A touch screen sits in the sloping front panel of an outdoor robot, where rain runs straight over it. Its bezel measures 256 × 408 mm. The body behind passes a 234 × 386 mm opening with 3 mm corners, on the same centre. Clamps inside pull the bezel toward the painted panel and stop it 1 mm away. Seal this gap for a yearly run of 100 robots.

The clamps fix the gap at 1 mm, so the free choice is how much foam goes into it. Closed-cell EPDM, 1.5 mm thick, is squeezed by a third. That closes small waves in a folded and painted panel without bending the screen's bezel.

The inner edge is cut to the opening, 234 × 386 mm, so no ledge of bare panel is left where water could stand. The outer edge measures 254 × 406 mm, 1 mm inside the bezel all round, which hides the foam and shades it from the sun. The frame is then 10 mm wide everywhere, enough for its adhesive to hold on a slope while the screen is put in.

I cut it from sheet as one closed frame. Strips would leave four butt joints, and the upper ones would lie right in the path of the rain.

CAD program (CadQuery, mm):

```python
"""Screen gasket."""

import cadquery as cq

THIN_FOAM = 1.5
SCREEN = (256, 408, 4)
SCREEN_BODY = (232, 384, 36)

gasket = (
    cq.Workplane("XY")
    .rect(SCREEN[0] - 2, SCREEN[1] - 2)
    .rect(SCREEN_BODY[0] + 2, SCREEN_BODY[1] + 2)
    .extrude(THIN_FOAM)
    .edges("|Z")
    .fillet(3)
)

result = gasket
```
